A thin plastic hatch on a drone's nose needs a stiff rim that latches it without tools. The rim lies on the pod's split plane and is glued inside the hatch, about 67 mm in half width at the back. Distances run from the nose tip: a former at 42 to 45 mm offers a slot 12.8 mm wide and 3.8 mm high on the centre line, and a cross frame at 155.5 to 158.5 mm has slots 12.8 mm wide at ±50 mm, open to 3.4 mm above the plane. Magnets of 8 × 3 mm face up from the deck at ±56 mm, 143 mm back. When the hatch is off, an 88 mm wide camera plate between 93 and 149 mm must stay in place. Air lifts the hatch with about 4 N; 150 are made a year.

The slots all open fore and aft, so the hatch can slide home and be held down by shape. I cut the frame from 3 mm plywood by laser, which fits the 3.8 mm slot with play.

Three tongues point aft: one, 12 mm wide, on the centre line into the former and two, each 10 mm wide, into the cross frame's slots at ±50 mm. They take the 4 N. Two magnets in 8.2 mm holes only keep the hatch from sliding forward again. The rim widens round them.

Elsewhere the rim is 8 mm wide, and it is solid ahead of 36 mm, where the front tongue starts. The rear tongues run from 46 to 56 mm from the centre. At the front tongue's 12 mm they would begin at 44 mm, level with the camera plate's sides, and have no clearance there: the slots let the hatch sit 0.4 mm to one side, and a tongue would then catch the plate as the hatch is lifted, however straight. At 10 mm they leave 2 mm to the plate on each side, or 1.6 mm with the hatch at the end of its play, and their outer edges still centre the hatch in the slots.

The model, in CadQuery:

```python
"""Hatch frame."""

import math
import cadquery as cq

GLUE = 0.14
BEAD = 0.3  # further room for thickened glue
POD = [(0, 68, 46, 72), (150, 68, 46, 72), (230, 65, 45, 72), (300, 56, 42, 71), (360, 45, 38, 69), (425, 36, 33, 66), (480, 31, 28, 61), (550, 27, 23, 40), (650, 23, 19, 23), (710, 22, 18, 18), (760, 22, 18, 18)]
NOSE, TAIL = 150, 22  # lengths over which the ends close
NOSE_FULL = (2.3, 2, 2.2)
FULL = {1: 2.3, -1: 2.8}  # 2 is an ellipse
SHELL, DRAFT = 1.2, 2
SEAM = 157
PLY = 3
NOSE_FORMER = 42
SEAM_FRAME = SEAM - PLY / 2
TAB = 12
DECK_FRONT = 6
DECK_TAB_X = 50
PLATE_CLEAR = 2  # the rear tongues are narrower by this on their inner side, to pass the camera plate
HATCH_RIM = 8
HATCH_BAR = 36
MAGNETS = 56
MAGNET_AT = 143
MAGNET_HOLE = 8.2


def tan(angle):
    return math.tan(math.radians(angle))


def last_before(values, at):
    """The index of the last of these rising values that is not beyond that place."""
    return sum(v <= at for v in values) - 1


def between(rows, at):
    """The row at that place, on curves that pass through the given rows and never overshoot them."""
    steps = [b[0] - a[0] for a, b in zip(rows, rows[1:])]
    rates = [[(v - u) / h for u, v in zip(a, b)] for a, b, h in zip(rows, rows[1:], steps)]
    slopes = [rates[0], *([2 * p * q / (p + q) if p * q > 0 else 0 for p, q in zip(a, b)] for a, b in zip(rates, rates[1:])), rates[-1]]
    k = min(max(last_before([r[0] for r in rows], at), 0), len(steps) - 1)
    t, h = (at - rows[k][0]) / steps[k], steps[k]
    return [(1 + 2 * t) * (1 - t) ** 2 * a + t * (1 - t) ** 2 * h * p + t * t * (3 - 2 * t) * b + t * t * (t - 1) * h * q for a, b, p, q in zip(rows[k], rows[k + 1], slopes[k], slopes[k + 1])][1:]


def evenly(points, count):
    """So many points at even steps along a fine polyline."""
    run = [0]
    for a, b in zip(points, points[1:]):
        run.append(run[-1] + (b - a).Length)
    spots = [(last_before(run, s), s) for s in (run[-1] * k / (count - 1) for k in range(1, count - 1))]
    return [points[0], *(points[i] + (points[i + 1] - points[i]) * ((s - run[i]) / (run[i + 1] - run[i])) for i, s in spots), points[-1]]


def slab(stations):
    """All that lies between these planes."""
    front, rear = stations
    return cq.Workplane("XY", origin=(0, -(front + rear) / 2, 0)).box(400, rear - front, 300)


def pod_size(station, side, wall=0.0):
    """Half width and height of the pod's upper (1) or lower (-1) half at that station, by wall inside its skin."""
    row, ahead = between(POD, station), between(POD, station + 1)
    sizes = []
    for k in (0, 1 if side > 0 else 2):
        front = max(1 - (max(NOSE - station, 0) / (NOSE - wall)) ** NOSE_FULL[k], 0) ** (1 / NOSE_FULL[k])
        rear = math.sqrt(max(1 - (max(station - POD[-1][0] + TAIL, 0) / (TAIL - wall)) ** 2, 0))
        sizes.append((row[k] - wall * math.hypot(1, ahead[k] - row[k])) * front * rear)
    return sizes


def pod_flank(station, z, wall=0.0):
    """How far out the pod's side lies at that station and height."""
    side = 1 if z >= 0 else -1
    half, high = pod_size(station, side, wall)
    return (half - tan(DRAFT) * abs(z)) * max(1 - (abs(z) / high) ** FULL[side], 0) ** (1 / FULL[side])


SIDES = (-1, 1)


def nose_outline(z, inset=0.0):
    """What fits inside the nose at that height, back to the seam frame. It bears at its tip; along its sides a bead of glue fills the gap."""
    wall, last = SHELL + GLUE + inset, SEAM_FRAME
    stations = [wall + (last - wall) * (k / 200) ** 2 for k in range(1, 201)]
    flank = [cq.Vector(pod_flank(s, z, wall) - between([(0, 0), (30, 0), (90, BEAD), (SEAM, BEAD)], s)[0], -s) for s in stations if pod_size(s, 1 if z > 0 else -1, wall)[1] > 1.5 * abs(z)]
    points = evenly([*(cq.Vector(-p.x, p.y) for p in flank[::-1]), *flank], 41)
    return cq.Workplane("XY").spline(points, parameters=list(range(len(points)))).close()


def pads(points, width, length):
    """Plates of that size, each with the middle of its rear edge at one of the points."""
    return cq.Workplane("XY").pushPoints([(x, y + length / 2) for x, y in points]).rect(width, length).extrude(PLY)


opening = nose_outline(PLY, HATCH_RIM).extrude(PLY).intersect(slab((HATCH_BAR, SEAM)))
magnet_holes = cq.Workplane("XY").pushPoints([(side * MAGNETS, -MAGNET_AT) for side in SIDES]).circle(MAGNET_HOLE / 2).extrude(PLY)

frame = (
    nose_outline(PLY)
    .extrude(PLY)
    .intersect(slab((DECK_FRONT, SEAM)))
    .cut(opening)
    .union(pads([(side * (MAGNETS - 2), -SEAM_FRAME) for side in SIDES], TAB + 4, SEAM_FRAME - MAGNET_AT + HATCH_RIM))
    # three tongues hold it down; the magnets only keep it slid home
    .union(pads([(0, -NOSE_FORMER - PLY)], TAB, 4 * PLY))
    .union(pads([(side * (DECK_TAB_X + PLATE_CLEAR / 2), -SEAM_FRAME - PLY) for side in SIDES], TAB - PLATE_CLEAR, 4 * PLY))
    .cut(magnet_holes)
)

result = frame
```
